Long zoom lenses need a support in front of the camera. Two parallel rods carry it, so we need 24 a year.

Each rod passes through four slit clamps, 12 mm thick and bored 15 mm, the usual size for camera accessories. Measured from the rear clamp's middle, the others stand at 79, 176 and 245 mm. The first two are fixed to the camera's floor, the third is braced, and the last holds the lens. It must be able to move 20 mm further forward. Behind the rear clamp's middle there is 75 mm of room before a moving fork.

Allow 100 N down on the lens support, shared by both rods. They tilt with the camera, so weight counts, and they get wet.

The clamps fix the outside at 15 mm, so only wall, length and material are open. Drawn 6061 tube with a 1 mm wall weighs about 41 g a rod; a solid bar would weigh 165 g.

The wall is still strong enough. Ignoring the braced clamp, and with the lens clamp 20 mm forward, 50 N at 186 mm is 9.3 N·m on 144 mm³, or 65 MPa.

The rod is 346 mm long. It starts 68 mm behind the rear clamp's middle, inside the 75 mm of room, and ends 33 mm ahead of the front clamp's middle. That lets the 12 mm clamp move 20 mm forward and keep its full grip. The tube is sawn to length, and both ends get a 0.4 mm chamfer on the lathe so that they slide into the clamps without scoring them.

CAD program (build123d, mm):

```python
"""Lens rod, drawn aluminium tube.

z runs forward from its rear end, 68 mm behind the rear clamp's middle.
ROD_X counts from the camera's tilt axis, 62 mm ahead of that middle.
"""

from build123d import *

ROD_D = 15
ROD_WALL = 1
ROD_X = (-130, 216)


def steps(*rows):
    """A turned contour as (radius, z), from rows of (diameter, from, to) with optional chamfers at both ends (negative in a bore)."""
    points = []
    for d, z0, z1, *edge in rows:
        a, b = edge or (0, 0)
        points += [(d / 2 - a, z0), (d / 2, z0 + abs(a)), (d / 2, z1 - abs(b)), (d / 2 - b, z1)]
    return list(dict.fromkeys(points))


def turned(outside, inside):
    with BuildSketch(Plane.XZ) as section:
        Polygon(*outside, *inside[::-1], align=None)
    revolve(section.sketch, Axis.Z)


LENS_ROD = steps((ROD_D, 0, ROD_X[1] - ROD_X[0], 0.4, 0.4)), steps((ROD_D - 2 * ROD_WALL, 0, ROD_X[1] - ROD_X[0]))

with BuildPart() as part:
    turned(*LENS_ROD)

result = part.part
```
